- Shields the underside of a drone's floor ahead of its arms, when the 0.8 kg aircraft slides over rough ground.
- Datum: frame centre, y aft, depths measured down from the floor's flat underside.
- Fixing points in the floor: two M3 threads at (±15.5, -40.5).
- Four M2 screw heads, 3.8 mm across and 2 mm deep, hang at (±7.5, -39.8) and (±7.5, -55.2). A key must reach them with this part in place.
- Behind: screw heads begin at y = -35.9.
- Ahead: a nose bumper ends at y = -59.8 within 11.6 mm of the centre line, and at y = -54.8 outside that.
- The belly plate further aft is 7.5 mm deep; stay above it.
- It wears, so it is sold as a spare too. Kits alone take 20,000 a year.

Sliding on concrete asks for something tough, thin and cheap, so this is a shallow tray moulded in TPU. It is 5 mm deep, which keeps it 2.5 mm above the belly plate. On flat ground it never touches; it works on stones and kerbs.

The floor and walls are about 1.2 mm thick, with the open side against the aircraft, so the part is light and gives under a knock. The walls have 1° of draft on their outer faces only, as soft TPU draws off the hollow's 3.8 mm high core without it, and the lower edges are rounded by 0.8 mm to slide rather than catch.

Two solid bosses, 8.4 mm across, take the M3 screws. Each runs into the nearest wall for support. The heads are sunk 2 mm into the wearing face, and 3 mm of TPU remains between them and the floor.

Four 4.2 mm holes let the M2 heads be reached without taking the skid off. The outline steps in at the front to fit round the bumper.

CAD program (FreeCAD, mm):

```python
"""Front skid. x and y are from the frame's centre; z runs up from the wearing face at 0 to the aircraft's floor at 5."""

import math

import FreeCAD as App
import Part
from FreeCAD import Vector

ARM_T = 5
M3_CLEAR = 3.2
M2_HEAD_WAY, M3_HEAD_WAY = 4.2, 6  # pass an ISO 4762 M2 and an ISO 7380 M3 head
DRAFT = 1  # on the outside; the soft TPU draws off the hollow's core without it
FRONT_SKID_BOLT = (15.5, -40.5)
COVER_Y, COVER_PITCH = -47.5, (15, 15.4)
COVER_BOLTS = [(COVER_PITCH[0] / 2, COVER_Y + way * COVER_PITCH[1] / 2) for way in (-1, 1)]
SKID_WALL, SKID_BOSS, SKID_SINK = 1.2, 8.4, 2  # the wall round the hollow, the width of the bosses, and how deep their screw heads are sunk
FRONT_BOSSES = [(FRONT_SKID_BOLT, 35)]
FRONT_SKID = [(11.3, -59.5, 1.5), (11.3, -54.2, 1), (15.6, -53.4, 1.5), (15.8, -49.4, 3), (19.6, -45.8, 3), (22, -36.3, 1.5)]


def both(*points):
    """Each point and its mirror image on the right side."""
    return [(side * x, y) for x, y in points for side in (1, -1)]


def across_y(half):
    """The corners of an outline that is symmetric about the y axis, from its +x half."""
    return [*half, *[(-x, y, r) for x, y, r in reversed(half) if x]]


def outline(corners, z, inset=0):
    """A wire at height z from anticlockwise corners (x, y, radius), moved inwards by inset."""
    points = [Vector(x, y, z) for x, y, _ in corners]
    arcs = []
    for i, (_, _, radius) in enumerate(corners):
        corner = points[i]
        back = (points[i - 1] - corner).normalize()
        ahead = (points[(i + 1) % len(points)] - corner).normalize()
        middle = (back + ahead).normalize()
        half_angle = back.getAngle(ahead) / 2
        centre = corner + middle * (radius / math.sin(half_angle))
        reach = radius / math.tan(half_angle)
        convex = ahead.cross(back).z > 0
        scale = (radius - inset if convex else radius + inset) / radius
        arcs.append([
            centre + (point - centre) * scale
            for point in (corner + back * reach, centre - middle * radius, corner + ahead * reach)
        ])
    edges = []
    for i, arc in enumerate(arcs):
        edges.append(Part.Arc(*arc).toShape())
        edges.append(Part.LineSegment(arc[2], arcs[(i + 1) % len(arcs)][0]).toShape())
    return Part.Wire(edges)


def slot(length, width):
    """A face with round ends, from the centre of one end at the origin to that of the other on +x."""
    r = width / 2
    return Part.Face(Part.Wire([
        Part.Arc(Vector(0, r, 0), Vector(-r, 0, 0), Vector(0, -r, 0)).toShape(),
        Part.LineSegment(Vector(0, -r, 0), Vector(length, -r, 0)).toShape(),
        Part.Arc(Vector(length, -r, 0), Vector(length + r, 0, 0), Vector(length, r, 0)).toShape(),
        Part.LineSegment(Vector(length, r, 0), Vector(0, r, 0)).toShape(),
    ]))


def skid(corners, bosses, ways):
    """A shallow tray under the aircraft's floor, as deep as the arms; its ways pass the screws that it covers."""
    corners = across_y(corners)
    draw_in = ARM_T * math.tan(math.radians(DRAFT))
    tray = Part.makeLoft([outline(corners, 0, draw_in), outline(corners, ARM_T)], True, True)
    tray = tray.makeFillet(0.8, [e for e in tray.Edges if e.CenterOfMass.z < 0.001])

    hollow = Part.Face(outline(corners, SKID_WALL, SKID_WALL)).extrude(Vector(0, 0, ARM_T))
    for (x, y), angle in bosses:
        for place_x, turn in ((x, angle), (-x, 180 - angle)):
            boss = slot(SKID_BOSS, SKID_BOSS)
            boss.Placement = App.Placement(Vector(place_x, y, 0), App.Rotation(Vector(0, 0, 1), turn))
            hollow = hollow.cut(boss.extrude(Vector(0, 0, 2 * ARM_T)))
    tray = tray.cut(hollow)

    for x, y in both(*[bolt for bolt, _ in bosses]):
        tray = tray.cut(Part.makeCylinder(M3_HEAD_WAY / 2, SKID_SINK, Vector(x, y, 0)))
        tray = tray.cut(Part.makeCylinder(M3_CLEAR / 2, ARM_T + 2, Vector(x, y, -1)))
    for x, y in ways:
        tray = tray.cut(Part.makeCylinder(M2_HEAD_WAY / 2, ARM_T + 2, Vector(x, y, -1)))
    return tray


result = skid(FRONT_SKID, FRONT_BOSSES, both(*COVER_BOLTS))
Part.show(result)
```
